In a water cannon, this part turns the water back from the panning section into the tilt swivel, and closes that swivel's end. Datum: the tilt axis; z runs along it from the worm's plane towards the jet.

- Panning section: pipe 80 mm outside, 66 bore, parallel to the tilt axis, 142 mm behind and 17° below it. It ends at z 42; the joint is permanent.
- Swivel housing: 146 mm face at z −38, ten M5 threads on a 130 mm circle at 30° spacing, the first 45° either side of the line to the panning section, 105 mm bore. Its bearing ring ends at z −33 and must be kept in.
- A hollow shaft, 74.8 mm, turns inside and ends at z −45, with an O-ring at −40. Leaks must not reach the bearing.
- G1/4 gauge, upright.
- 16 bar; jet recoil of 3.2 kN across the axis at z 113.
- 100 a year, outdoors.

The water makes a half turn between axes 142 mm apart, so the tube bends at 71 mm radius. A sand casting round a core makes tube, flange and gauge boss in one piece. A356 also welds to the panning section.

The tube is 80 mm outside with a 66 mm bore. The recoil acts 232 mm from the bottom of the bend: 3,200 × 0.232 = 742 N m, or 27.5 MPa in a straight tube. So tight a bend flattens under load, which raises the peak by 1.8/h^⅔ = 3.5, where h = 7 × 71 / 36.5² = 0.37: 96 MPa. Pressure adds 7.5 MPa. For these 104 MPa the casting needs temper T6, which yields at 165 MPa.

The flange is machined with a spigot of just under 105 mm, which centres it in the housing and stops 0.15 mm short of the bearing ring. Inside, a 75 mm bore is the sealing face for the O-ring, and its floor clears the shaft's end by 1 mm. A 3 mm weep hole between seal and bearing lets any leak out.

Only ten of the twelve screw places are used, since no driver reaches the two under the tube. The gauge boss leans by 17° from square to the bend's own plane, so the gauge stands upright.

The part in FreeCAD (millimetres):

```python
"""Return bend. Origin and z are the brief's. The bend is drawn in the plane y = 0, with the panning section on -x; as fitted, up lies 17 degrees from -y towards x."""

import math
import FreeCAD as App
import Part
from FreeCAD import Vector


def polar(radius, angle, about=(0, 0)):
    return about[0] + radius * math.cos(math.radians(angle)), about[1] + radius * math.sin(math.radians(angle))


CLEAR = {3: 3.4, 4: 4.5, 5: 5.5, 6: 6.6, 8: 9, 10: 11, 12: 13, 16: 18}
BEARINGS = {"3204": (20, 47, 20.6), "6009": (45, 75, 16), "6915": (75, 105, 16), "7004": (20, 42, 12), "6805": (25, 37, 7)}
BEND_R = 68
RETURN_R = 71
BEND_RISE = 17
TILT_Y = -110
WATERWAY_D = 80
BEND_BORE = 66
GAUGE_Y = -106
GAUGE_BOSS = 52
GAUGE_THREAD = 13.157
HOUSING_END = 46
MOUTH = -38
MOUTH_FLANGE_D = 146
RETAINER = 8
MOUTH_CIRCLE, RETURN_SCREW_ANGLES = 130, range(-135, 136, 30)  # none lies under the return bend's tube, where no driver would reach it
RETURN_SCREWS = [polar(MOUTH_CIRCLE / 2, angle) for angle in RETURN_SCREW_ANGLES]
RACE_Z = 17
RACE_RELIEF = 96
WEEP_D = 3
UP = Vector(0, 0, 1)


def turned(corners):
    """Revolves a half section of corners (diameter, z) or (diameter, z, chamfer) about z."""
    spots, points = [Vector(c[0] / 2, 0, c[1]) for c in corners], []
    for k, (corner, spot) in enumerate(zip(corners, spots)):
        beside = (spots[k - 1], spots[(k + 1) % len(spots)])
        points += [spot + (other - spot).normalize() * corner[2] for other in beside] if len(corner) > 2 else [spot]
    section = Part.Face(Part.makePolygon(points + points[:1]))
    return section.revolve(Vector(0, 0, 0), UP, 360)


def drilled(origin, way, diameter, depth):
    """A plain hole's cutter, from origin into the face that looks along way."""
    return Part.makeCylinder(diameter / 2, depth, origin, way * -1)


def pipe_bend(start, way, toward, radius, angle, diameter):
    """A round bend that leaves start along way and turns toward a direction square to it."""
    section = Part.Face(Part.Wire(Part.Circle(start, way, diameter / 2).toShape()))
    return section.revolve(start + toward * radius, way.cross(toward), angle)


RETURN_START, RETURN_END = MOUTH - RETAINER - 2, -BEND_R - TILT_Y
GAUGE_WAY = Vector(*polar(1, BEND_RISE - 90), 0)
GAUGE_SEAT = Vector(-2 * RETURN_R, 0, GAUGE_Y - TILT_Y) + GAUGE_WAY * GAUGE_BOSS
RELIEF_Z = RACE_Z + BEARINGS["6915"][2] + 1
TILT_WEEP = Vector(*polar(RACE_RELIEF / 2 - WEEP_D, 90 + BEND_RISE), -RELIEF_Z)


def retainer_spigot():
    """Corners from the mouth's face round the spigot that holds the bearing, to the seal's bore."""
    journal, seat, width = BEARINGS["6915"]
    nose = -RACE_Z - width - 0.15
    return [(seat - 0.06, MOUTH), (seat - 0.06, nose, 0.8), (RACE_RELIEF, nose), (RACE_RELIEF, nose - 1), (journal, nose - 1, 1)]


def return_tube(diameter, short, long):
    """The U-bend, with its two legs up to the given heights."""
    tube = pipe_bend(Vector(0, 0, RETURN_START), Vector(0, 0, -1), Vector(-1, 0, 0), RETURN_R, 180, diameter)
    legs = [
        Part.makeCylinder(diameter / 2, end - RETURN_START, Vector(x, 0, RETURN_START))
        for x, end in ((0, short), (-2 * RETURN_R, long))
    ]
    return tube.multiFuse(legs)


def gauge_boss():
    return Part.makeCone(38 / 2, 24 / 2, 17, GAUGE_SEAT - GAUGE_WAY * 17, GAUGE_WAY)


def return_flange():
    """Corners from the axis round the hub and the flange, to its face."""
    back = MOUTH - RETAINER
    return [(0, back - 11), (WATERWAY_D - 4, back - 11), (WATERWAY_D + 18, back), (MOUTH_FLANGE_D, back), (MOUTH_FLANGE_D, MOUTH)]


def make_return_bend():
    bend = return_tube(WATERWAY_D, -HOUSING_END, RETURN_END)
    flange = turned([*return_flange(), *retainer_spigot(), (BEARINGS["6915"][0], -HOUSING_END), (0, -HOUSING_END)])
    bend = bend.fuse(flange).removeSplitter()
    bend = bend.cut(return_tube(BEND_BORE, 0, RETURN_END))
    for x, y in RETURN_SCREWS:
        bend = bend.cut(drilled(Vector(x, y, MOUTH), UP, CLEAR[5], RETAINER))
    bend = bend.cut(drilled(TILT_WEEP, UP, WEEP_D, 20))
    bend = bend.fuse(gauge_boss())
    bend = bend.cut(drilled(GAUGE_SEAT, GAUGE_WAY, GAUGE_THREAD, 22))
    return bend.removeSplitter()


result = make_return_bend()
Part.show(result)
```
